At the robot's back, one holder carries the charging contacts and the rear sensors. Datum: midway between two M4 threads, 84 mm apart, on a level steel face; y aft, z up, mm.

- Two live brass strips, 60 × 10 × 3, at z = 18 and 44, their backs at y = 50. M3 screws at x = ±22 pass through brass sleeves, 6 across and 4.3 long, which must clamp metal to metal.
- An M8 infrared receiver at z = 31.
- Two 16 mm ultrasonic cans at x = ±11.5, z = 61. Their 64 × 22 board has its face at y = 40 and 2.2 mm screws at x = ±28.
- The cover's window around it all: 76 × 70, centred at z = 43.

The dock pushes forward with up to 54 N. Leads leave toward the front. We build 120 a year, for indoor use.

The strips are live, so the holder has to insulate. It also combines a foot, a box and small bosses, which at 120 a year suits PA12 printed from powder, then painted.

The face is 72 × 66 mm and leaves 2 mm to the window all round. It is 4 mm thick, 0.3 mm less than the sleeves are long, so the screws clamp brass and never squeeze nylon that would creep. The sleeve holes are 6.4 mm.

Behind the face is a box with 2.5 mm walls, open at the front for nuts and leads. It is 67 mm wide inside, which admits the 64 mm board. Two bosses, 6 mm long, set that board at y = 40.

The foot is 98 × 26 × 6 mm. A 54 N push on the upper strip pulls each foot screw with about 54 × 44 / 13 / 2 = 91 N, little for M4.

The part in build123d (millimetres):

```python
"""Contact block. The datum, midway between the two M4 threads on the steel face, lies at (0, 174, 74) here; Y is aft and Z up."""

from build123d import *

UP = (0, 0, 1)
AFT = (0, 1, 0)
LEFT = (1, 0, 0)
CUT = Mode.SUBTRACT
CLEAR = {3: 3.4, 4: 4.5, 5: 5.5, 6: 6.6}
PILOT = {2.2: 1.7, 2.9: 2.3, 3.5: 2.8}  # for thread-forming screws


def pair(x, y):
    return [(x, y), (-x, y)]


def corners(x, y, about=(0, 0)):
    return [(about[0] + i * x, about[1] + j * y) for i, j in ((1, 1), (-1, 1), (-1, -1), (1, -1))]


WINDOW_Z = 630
SONAR_PITCH = 23
SONAR_D = 16
SONAR_SCREWS = [(0, WINDOW_Z - 28), (0, WINDOW_Z + 28)]
DOCK_Z = 117
DOCK_WINDOW = (76, 70, 6)
DOCK_FACE = 224
CONTACT_Z = (92, 118)
CONTACT_HOLES = pair(22, 0)
DOCK_WALL, DOCK_FOOT, BEACON_Z, REAR_SONAR_Z, REAR_SONAR_Y = 4, 6, 105, 135, 214  # the dock's receiver and a sonar look astern
REAR_SONAR_SCREWS = [(z - WINDOW_Z, REAR_SONAR_Z) for _, z in SONAR_SCREWS]
FERRULE_D = 6
CASTER_H = 70
BRIDGE_T = 4
BRIDGE_TOP = CASTER_H + BRIDGE_T
DRIVER_Y = 145
DRIVER_HOLES = corners(42, 29, (0, DRIVER_Y))
ALONG_Y = Plane.XZ  # a sketch's x and y are X and Z; its normal is -Y


def across(y):
    """The upright plane at that Y."""
    return ALONG_Y.offset(-y)


def at(x, y, z, way=UP):
    return Plane((x, y, z), z_dir=way).location


def block(x, y, z, mode=Mode.ADD):
    """A box between pairs of limits; a single number reaches that far to both sides."""
    spans = [sorted(s) if isinstance(s, tuple) else (-s, s) for s in (x, y, z)]
    with Locations(tuple(s[0] for s in spans)):
        Box(*(s[1] - s[0] for s in spans), align=Align.MIN, mode=mode)


def bosses(spots, d, start, end, along="Z", mode=Mode.ADD):
    """Cylinders from start to end along an axis, at spots given by the other two coordinates."""
    middle = (start + end) / 2
    places = {"Z": lambda u, v: at(u, v, middle), "Y": lambda u, v: at(u, middle, v, AFT), "X": lambda u, v: at(middle, u, v, LEFT)}[along]
    with Locations(*(places(*s) for s in spots)):
        Cylinder(d / 2, abs(end - start), mode=mode)


def holes(spots, d, start, end, along="Z"):
    bosses(spots, d, start, end, along, CUT)


def plate(length, width, radius, t, z=0, about=(0, 0), mode=Mode.ADD):
    with BuildSketch(Plane.XY.offset(z)) as outline:
        with Locations(about):
            RectangleRounded(length, width, radius)
    extrude(outline.sketch, t, mode=mode)


def upright(length, height, radius, about, start, end, mode=Mode.ADD):
    """A rounded rectangle in X and Z that runs along Y."""
    with BuildSketch(across(max(start, end))) as outline:
        with Locations(about):
            RectangleRounded(length, height, radius)
    extrude(outline.sketch, abs(end - start), mode=mode)


length, height, radius = DOCK_WINDOW
feet, t = DRIVER_HOLES[:2], 2.5
root = feet[0][1]
with BuildPart() as holder:
    plate(2 * feet[0][0] + 14, 26, 5, DOCK_FOOT, BRIDGE_TOP, (0, root))
    block(length / 2 - 2, (root, root + 13), (BRIDGE_TOP, DOCK_Z - height / 2 + 8))
    upright(length - 4, height - 4, radius - 2, (0, DOCK_Z), root, DOCK_FACE)
    block(length / 2 - 2 - t, (root, DOCK_FACE - DOCK_WALL), (DOCK_Z - height / 2 + 2 + t, DOCK_Z + height / 2 - 2 - t), CUT)
    block(length / 2 - 2 - t, (root, DOCK_FACE - 12), (DOCK_Z, DOCK_Z + height), CUT)
    holes([(x, z) for x, _ in CONTACT_HOLES for z in CONTACT_Z], FERRULE_D + 0.4, DOCK_FACE - DOCK_WALL, DOCK_FACE, "Y")
    holes([(0, BEACON_Z)], 8.3, DOCK_FACE - DOCK_WALL, DOCK_FACE, "Y")
    holes(pair(SONAR_PITCH / 2, REAR_SONAR_Z), SONAR_D + 0.6, DOCK_FACE - DOCK_WALL, DOCK_FACE, "Y")
    bosses(REAR_SONAR_SCREWS, 6, REAR_SONAR_Y, DOCK_FACE - DOCK_WALL, "Y")
    holes(REAR_SONAR_SCREWS, PILOT[2.2], REAR_SONAR_Y, REAR_SONAR_Y + 6, "Y")
    holes(feet, CLEAR[4], BRIDGE_TOP, BRIDGE_TOP + DOCK_FOOT)

result = holder.part
```
